This is the rear wall of a 480 g walking robot, 20,000 a year, for indoor use. From the midpoint between the hips (x across, z up, in mm), it carries 4 mm shafts at (±42.5, 0) and (0, 20.5), lower tubes with 3.4 mm spigots at (±33, -55.5), upper tubes held by M2 screws at (±37.5, 32.5), and a motor case with M2 screws at (±23, -44.5) and (±23, -63.5); the motor's terminals pass through at (-1.5, -49.5) within a radius of 8.3 mm, and screws with 6.5 mm washers are driven through it within 7 mm of (±21, 10.5). As the legs move, cross bars swing through its plane: two about the shaft at (0, 20.5), 10 to 25 mm from its axis and 30 to 84 degrees above the horizontal on either side, and one above and outside each hip shaft, 8.6 mm from its axis at the nearest. Two battery boxes rest against its lower edges, their backs rising outward at 37 degrees, 6.7 mm from the lower tubes' axes, and its outline should also serve the front plate, which has 3.5 mm pivot holes at (±42, -48.5).

The plate mainly holds axes in place; its share of the robot's 4.7 N is small. I blank it from 1.2 mm 5052-H32 sheet, with every hole pierced in the same stroke, so that the spacing of the shafts comes from the die.

Shaft holes are 4.1 mm, for 0.1 mm of running clearance. The lower tubes' spigots fit 3.5 mm holes and locate the plate. The upper holes are 2.2 mm and only pass screws.

The slanted edges lie 6.6 mm from the lower tubes' axes, 0.1 mm short of the boxes' backs, and stop the boxes from swivelling. A 19 mm window clears the motor's terminals by 1.2 mm. The 22 mm upper windows let a washer and driver through. The hollows in the top edge clear the rounded edges of the swinging bars by 2 mm, and the 6 mm ears at the hips clear theirs by 2.6 mm. A 37 mm window in the middle saves 3.5 g and leaves straps 7.5 mm wide at the waist. The pivot holes at (±42, -48.5) stay empty here; they come with the shared outline.

The part in CadQuery (millimetres):

```python
"""Rear plate, drawn flat: x is across, y is up (the brief's z), and z = 0 is the outer face."""

import math
import cadquery as cq

T = 1.2  # sheet
PIN_HOLE = 3.5
SHAFT_HOLE = 4.1
M2_HOLE = 2.2
HIP = (42.5, 0)
SWING = (0, 20.5)
BELL = (42, -48.5)
UPPER_TUBE, LOWER_TUBE = (37.5, 32.5), (33, -55.5)
PLATE_BOTTOM = -71.5
BOX_TILT, BOX_DROP = 37, 6.7  # the battery boxes lie against the plates' slanted edges
UPPER_WINDOW = (21, 10.5, 11)
MIDDLE_WINDOW = (0, -19, 18.5)
MOTOR = (-1.5, -49.5)
CASE_SCREWS = [(x, z) for x in (-23, 23) for z in (-44.5, -63.5)]


def polar(centre, radius, angle):
    return centre[0] + radius * math.cos(math.radians(angle)), centre[1] + radius * math.sin(math.radians(angle))


def heading(a, b):
    return math.degrees(math.atan2(b[1] - a[1], b[0] - a[0]))


def sided(point, side):
    return side * point[0], point[1]


def belt(*circles):
    """The outline of a belt that runs anticlockwise round circles (x, y, r); r < 0 is a hollow, r = 0 a corner."""
    pairs = list(zip(circles, circles[1:] + circles[:1]))
    normals = [heading(a, b) - math.degrees(math.acos((a[2] - b[2]) / math.dist(a[:2], b[:2]))) for a, b in pairs]
    outline = cq.Workplane("XY").moveTo(*polar(circles[0], circles[0][2], normals[0]))
    for (a, b), normal, following in zip(pairs, normals, normals[1:] + normals[:1]):
        outline = outline.lineTo(*polar(b, b[2], normal))
        if b[2]:
            sweep = (following - normal) % 360 - 360 * (b[2] < 0)
            outline = outline.threePointArc(polar(b, b[2], normal + sweep / 2), polar(b, b[2], following))
    return outline.close()


def body_plate_outline():
    """Waisted plate: ears for the upper tubes, the hips and the front plate's pivots, and slanted edges for the battery boxes."""
    out = polar((0, 0), 1, BOX_TILT - 90)
    edge = BOX_DROP - 0.1 + LOWER_TUBE[0] * out[0] + LOWER_TUBE[1] * out[1]
    heel_r, heel_z = 4, PLATE_BOTTOM + 4
    half = [((edge - heel_r - heel_z * out[1]) / out[0], heel_z, heel_r), (*BELL, edge - BELL[0] * out[0] - BELL[1] * out[1]),
            (32, -35.7, -6), (33, -13.5, -7), (*HIP, 6), (41, 10.2, -4), (40, 23.2, -3), (*UPPER_TUBE, 6.5), (14, 39, -15)]
    outline = belt(*half, (*SWING, 5.5), *[(-x, y, r) for x, y, r in half[::-1]])
    for x, y, r in (UPPER_WINDOW, sided(UPPER_WINDOW, -1) + UPPER_WINDOW[2:], MIDDLE_WINDOW):
        outline = outline.pushPoints([(x, y)]).circle(r)
    for point, d in ((HIP, SHAFT_HOLE), (UPPER_TUBE, M2_HOLE), (LOWER_TUBE, PIN_HOLE), (BELL, PIN_HOLE)):
        outline = outline.pushPoints([point, sided(point, -1)]).circle(d / 2)
    return outline.pushPoints([SWING]).circle(SHAFT_HOLE / 2)


plate = (
    body_plate_outline()
    .pushPoints([MOTOR]).circle(9.5)  # window for the motor's terminals
    .pushPoints(CASE_SCREWS).circle(M2_HOLE / 2)
    .extrude(T)
)

result = plate
```
